Where a servo's flat lead leaves its metal case, something must guard it from the edge and stop a tug from reaching the solder joints.

- Lead: three cores side by side, each 1.2 mm across.
- Case wall: 0.7 thick, with a notch 5 wide and 2.7 high. The notch is open at the top until the flat face of the next case piece closes it.
- Behind the wall: a bay 7.2 wide and 4 long, reaching 3.8 down from that flat face.
- Outside: a relief in the user's frame, 7 wide and 4 deep from the case's face.
- The lead is glued into this part before assembly and flexes in use.
- Outdoor use, some grease nearby; 5,000 a year.

The rubber is an ozone-resistant nitrile/PVC blend, which stands the grease and bends with the lead. Plain nitrile would do both, but it misses the outdoor need: ozone cracks it where it is stretched, as the nose is round the lead and whenever the lead bends. The neck is 5 x 3 for a notch 2.7 high, so closing the case squeezes it by 0.3 and grips both wall and lead. The passage is 0.15 smaller than the lead each way, which holds it while the glue sets.

Inside the wall a barb, 6.2 wide and 1 thick, takes a tug. It widens the neck at both sides and 0.8 downward, but not upward, where the flat case face lies.

Outside, a flange 5.8 x 4.2 covers the notch's edges. From it a nose tapers to 4.6 x 2.2 at 3 mm from the case, so the lead bends gradually and the whole stays within the frame's relief.

It is pressed in a two-plate mould that parts through the three cores, and a blade forms their passage.

The part in build123d (millimetres):

```python
"""Grommet, of ozone-resistant nitrile/PVC rubber. The lead runs outward along z; z = 0 is the case's outer face, x lies across the case.

y points up; y = 0 is the middle of the notch's height, 1.35 below the flat face that closes it.
"""

from build123d import *

WALL = 0.7
GROMMET_NECK = (5, 3)
GROMMET_FLANGE, GROMMET_FLANGE_T, GROMMET_FLANGE_R = (5.8, 4.2), 1.1, 0.9
GROMMET_ROOT, GROMMET_TIP, GROMMET_L, GROMMET_NOSE_R = (5.2, 3.1), (4.6, 2.2), 3, 0.6
GROMMET_EDGE_R = 0.3
GROMMET_BARB_W, GROMMET_BARB_T, GROMMET_BARB_DROP, GROMMET_NECK_R = 6.2, 1, 0.8, 0.3
GROMMET_GRIP = 0.15  # the passage is so much under the lead's size, and the lead is glued in it; the barb takes a tug to the case's wall
CORE_D = 1.2


def lead_passage():
    with BuildSketch() as passage:
        SlotOverall(3 * CORE_D - GROMMET_GRIP, CORE_D - GROMMET_GRIP)
    return passage.sketch


with BuildPart() as grommet:
    with BuildSketch():
        RectangleRounded(*GROMMET_FLANGE, GROMMET_FLANGE_R)
    extrude(amount=GROMMET_FLANGE_T)
    fillet(grommet.faces().sort_by(Axis.Z)[-1].edges(), GROMMET_EDGE_R - 0.05)
    with BuildSketch(Plane.XY.offset(GROMMET_FLANGE_T)):
        RectangleRounded(*GROMMET_ROOT, GROMMET_NOSE_R)
    with BuildSketch(Plane.XY.offset(GROMMET_L)):
        RectangleRounded(*GROMMET_TIP, GROMMET_NOSE_R)
    loft()
    fillet(grommet.faces().sort_by(Axis.Z)[-1].edges(), GROMMET_EDGE_R)
    with BuildSketch():
        RectangleRounded(*GROMMET_NECK, GROMMET_NECK_R)
    extrude(amount=-WALL)
    with BuildSketch(Plane.XY.offset(-WALL)):
        with Locations((0, -GROMMET_BARB_DROP / 2)):
            RectangleRounded(GROMMET_BARB_W, GROMMET_NECK[1] + GROMMET_BARB_DROP, GROMMET_NECK_R)
    extrude(amount=-GROMMET_BARB_T)
    extrude(lead_passage(), GROMMET_L, both=True, mode=Mode.SUBTRACT)

result = grommet.part
```
